- Closes a potted junction box on the rear of a solar panel. Potting does the sealing; the lid protects it and must not open to bare fingers.
- Datum: the centre of the box's rim.
- The rim is about 110 x 30 mm outside and 106.5 x 26.5 mm inside. Potting lies 4.5 mm below it.
- Each long side has two ramped barbs at x = ±30 mm, 4.5 mm wide. They reach 15.9 mm from the centreline, and their square undersides are 10.1 mm below the rim.
- Ribs flank each barb, 10.6 mm apart, and reach 17.2 mm from the centreline.
- The mounting rack passes 9.8 mm above the rim.
- Goes on with one straight push.
- Outdoors for 25 years, -40 to +85 °C; 1.5 million a year.

A straight push and no loose fasteners point to snap catches, moulded in one piece with the lid in flame-retardant PC.

Four stirrups hang from the 2 mm plate. Each is 10 mm wide, so it fits between the ribs with 0.3 mm to spare on each side. Its window, 5.6 mm wide at the foot, drops over the barb, and the bar below hooks under it by about 0.6 mm, with 0.2 mm of play in height. Riding over the barb strains the 1.8 mm legs by roughly 1.5 x 1.8 x 0.6 / 10.3² = 1.5%.

The windows run up through the plate's edge. Tongues of the mould can then form them from above, and no slides are needed.

A lip 1.5 mm deep centres the lid inside the rim with about 0.25 mm of room, and stays 3 mm above the potting. The plate overhangs the box by about 2.4 mm, so that the stirrups can hang outside its walls.

The part in CadQuery (millimetres):

```python
"""Lid."""

import cadquery as cq

BOX_L, BOX_W, BOX_H, BOX_R, WALL, DRAFT = 110, 30, 17, 4, 2, 1
CATCH_PITCH = 60
STIRRUP_W, STIRRUP_T, STIRRUP_BAR, PLAY = 10, 1.8, 2, 0.2
LID_EAVE, LID_LIP_T, LID_LIP_H = 2.4, 1.2, 1.5
TERMINAL_Z = 5.5
CRIMP_H = 2.8
CABLE_Z = TERMINAL_Z + CRIMP_H / 2
STIRRUP_DROP = BOX_H - CABLE_Z + PLAY


def rounded_rect(length, width, radius):
    return cq.Sketch().rect(length, width).vertices().fillet(radius)


def stirrup_windows():
    """Open at the top, so that the lid needs no slides."""
    return (
        cq.Workplane("XY", origin=(0, 0, WALL))
        .rarray(CATCH_PITCH, BOX_W + 2 * STIRRUP_T, 2, 2)
        .rect(STIRRUP_W - 2 * STIRRUP_BAR, 2 * STIRRUP_T)
        .extrude(-WALL - STIRRUP_DROP, taper=DRAFT)
    )


lid = (
    cq.Workplane("XY")
    .placeSketch(rounded_rect(BOX_L + 2 * LID_EAVE, BOX_W + 2 * LID_EAVE, BOX_R + LID_EAVE))
    .extrude(WALL, taper=DRAFT)
    .faces(">Z")
    .edges()
    .fillet(WALL / 2)
)

lip_l, lip_w, lip_r = BOX_L - 2 * WALL, BOX_W - 2 * WALL, BOX_R - WALL
lip_inside = (
    cq.Workplane("XY")
    .placeSketch(rounded_rect(lip_l - 2 * LID_LIP_T, lip_w - 2 * LID_LIP_T, lip_r - LID_LIP_T))
    .extrude(-LID_LIP_H)
)
lip = (
    cq.Workplane("XY")
    .placeSketch(rounded_rect(lip_l, lip_w, lip_r))
    .extrude(-LID_LIP_H)
    .cut(lip_inside)
)

# the inner foot of the lip
foot_x, foot_y = (lip_l - LID_LIP_T) / 2, (lip_w - LID_LIP_T) / 2
lid = (
    lid.union(lip)
    .edges(cq.selectors.BoxSelector((-foot_x, -foot_y, -0.1), (foot_x, foot_y, 0.1), boundingbox=True))
    .fillet(WALL / 4)
)

stirrups = (
    cq.Workplane("XY")
    .rarray(CATCH_PITCH, BOX_W + 2 * PLAY + STIRRUP_T, 2, 2)
    .rect(STIRRUP_W, STIRRUP_T)
    .extrude(-STIRRUP_DROP - STIRRUP_BAR, taper=DRAFT / 2)
)

result = lid.union(stirrups).cut(stirrup_windows())
```
